Laboratory staff lift plate racks off a robot by two upright handles, one on each outer corner post. The post is round there, with a radius of 17.5 mm, and has two 4.5 mm holes 130 mm apart along its length, reachable from its inner side. A gloved hand must fit between post and handle. One handle may have to take 120 N along the post when the rack is lifted with one hand. The surface is wiped with 70% ethanol. With twelve to a machine, 1,800 are needed a year, and a tool may cost no more than 8,000 euros.

At 1,800 a year a simple mould pays, so I mould the handle in PA6, which is tough and stands ethanol. The tool has two plates and parts along the grip's lower edge, so nothing needs a slide.

The grip is bowed and stands 34 mm off the post at its middle. Between the feet there are about 105 mm for four gloved fingers. Both feet are hollowed to the post's 17.5 mm radius, so they cannot rock.

Everything is cored from behind: the grip is a channel with 3 mm walls, and each foot is a shell round a screw boss. Thick solid sections would sink and slow the cycle. The bosses have tapered bores for 4.2 mm self-tapping screws from inside the post. With 120 N acting about 39 mm out, the lower screw is pulled with only 120 x 39 / 130 = 36 N.

The part in CadQuery (millimetres):

```python
"""Handle. A bowed grip on two saddled feet, all cored from behind."""

import cadquery as cq

POST_R = 17.5
HANDLE_PITCH = 130
HANDLE_W = 25
HANDLE_WALL = 3
BOW_R, BOW_GAP, BOW_T = 216, 34, 10


def bow(rise):
    """The cylinder on which a handle's grip is bowed, so far above its underside."""
    plane = cq.Plane(origin=(0, -100, BOW_GAP - BOW_R), xDir=(0, 0, -1), normal=(0, 1, 0))
    return cq.Workplane(plane).circle(BOW_R + rise).extrude(200)


def handle_grip(wall=0):
    width = HANDLE_W + 0.5 - 2 * wall
    return (
        cq.Workplane("XY", origin=(0, 0, 15))
        .slot2D(HANDLE_PITCH + width, width)
        .extrude(BOW_GAP, taper=1)
        .intersect(bow(BOW_T - wall))
        .faces(">Z")
        .edges()
        .fillet(4.5 - wall)
        .cut(bow(-wall))
    )


def cones(bottom_r, top_r):
    """A pair of upright cones, one at each foot."""
    cone = cq.Solid.makeCone(bottom_r, top_r, 45, pnt=cq.Vector(HANDLE_PITCH / 2, 0, -5))
    return cq.Workplane(obj=cone).mirror("YZ", union=True)


feet = cones(11.5, 12.3)
cores = (
    cones(9.5, 9)
    .cut(cones(4.2, 4.7))
    .union(cones(1.8, 1.4))
    .intersect(bow(BOW_T - HANDLE_WALL - 0.5))
)
post = cq.Workplane("YZ", origin=(0, 0, -POST_R)).circle(POST_R).extrude(HANDLE_PITCH, both=True)

handle = (
    handle_grip()
    .union(feet.intersect(bow(1)))
    .cut(cores)
    .cut(handle_grip(HANDLE_WALL).cut(feet))
    .cut(post)
)

result = handle
```
